One pole of a 5 A meter circuit ends in this part. It is pressed into facing slots in two housing halves, 12.4 mm wide at the seam and narrowing by half a degree a side, 1.92 high, with end walls 33 apart. Below it an 8 mm wide passage is open. Two M4 screws, each with a 10 mm square washer, clamp leads on its top at 1.2 Nm. A stranded tail from the winding is soldered on 17.5 mm inward of the centre line. At mid-length, where the halves meet, a sealing wire lies 10.2 mm outward of that line, and in that joint the brass must stay 6 mm from it. Yearly quantity: 40,000.

It must conduct, solder, take a thread and come cheaply off a progressive die, so it is 1.52 mm brass strip, tinned. The plate is 12 x 32.7 mm. The screws stand 9 mm either side of the middle, which keeps the washers 8 mm apart and 2.5 from the end walls.

The strip alone holds about two turns of M4. Collars drawn 1 mm below it raise that to 3.6, and hang in the open passage. The plate's long edges pass the tightening torque to the slots, and four barbs bite into the narrowing walls.

A tag 5.5 mm wide carries the solder hole. Beside the hole 5.3 mm² is left, about 1 A/mm². Opposite the sealing wire a waist is cut 2.5 mm deep, so in the joint the brass is 6.7 mm from the wire; a straight edge would be 4.2.

The part in build123d (millimetres):

```python
"""Terminal. Two drawn collars on its underside are tapped M4."""

from build123d import *

HALF = 19
CHEEK = 2.5
SLIP = 0.3
SLOT_PLAY = 0.2
PLATE, PLATE_T, PLATE_CORNER = (12, 2 * (HALF - CHEEK) - SLIP), 1.52, 0.8
WAIST, PLATE_TOOTH = (2.5, 7), 12  # the waist keeps the brass 6.7 from the sealing wire in the joint
TAG, TAG_HOLE, TAG_HOLE_X = (21, 5.5), 2, -17.5
SCREW_D = 4
SCREW_Y = 9
COLLAR = 1
SLOT_HALF = PLATE[0] / 2 + SLOT_PLAY
TOOTH_LONG = 2
BITE = 0.2


def barb(edge, slot, y):
    """A barb on a right edge, which bites into the wall of a slot so wide; it goes in toward +y."""
    return [(edge, y), (slot / 2 + BITE, y + BITE), (edge, y + TOOTH_LONG)]


def terminal_outline():
    """Corners with their radii: a plate with a waist, four barbs and a solder tag."""
    x, y, r = PLATE[0] / 2, PLATE[1] / 2, PLATE_CORNER
    tooth = [(u, v, 0) for u, v in barb(x, 2 * SLOT_HALF - BITE, PLATE_TOOTH)]
    half = [(x - WAIST[0], WAIST[1] / 2, r), (x, WAIST[1] / 2, r), *tooth, (x, y, r), (-x, y, r),
            *[(-u, v, 0) for u, v, _ in tooth[::-1]], (-x, TAG[1] / 2, r), (-TAG[0], TAG[1] / 2, r)]
    return half + [(u, -v, radius) for u, v, radius in half[::-1]]


with BuildPart() as p:
    with BuildSketch() as s:
        Polygon(*[(x, y) for x, y, _ in terminal_outline()], align=None)
        fillet([s.vertices().sort_by_distance((x, y, 0))[0] for x, y, radius in terminal_outline() if radius], PLATE_CORNER)
        with Locations((TAG_HOLE_X, 0)):
            Circle(TAG_HOLE / 2, mode=Mode.SUBTRACT)
    extrude(amount=-PLATE_T)
    with Locations((0, SCREW_Y), (0, -SCREW_Y)):
        Cylinder((SCREW_D + PLATE_T) / 2, PLATE_T + COLLAR, align=(Align.CENTER, Align.CENTER, Align.MAX))
        Hole(SCREW_D / 2)

result = p.part
```
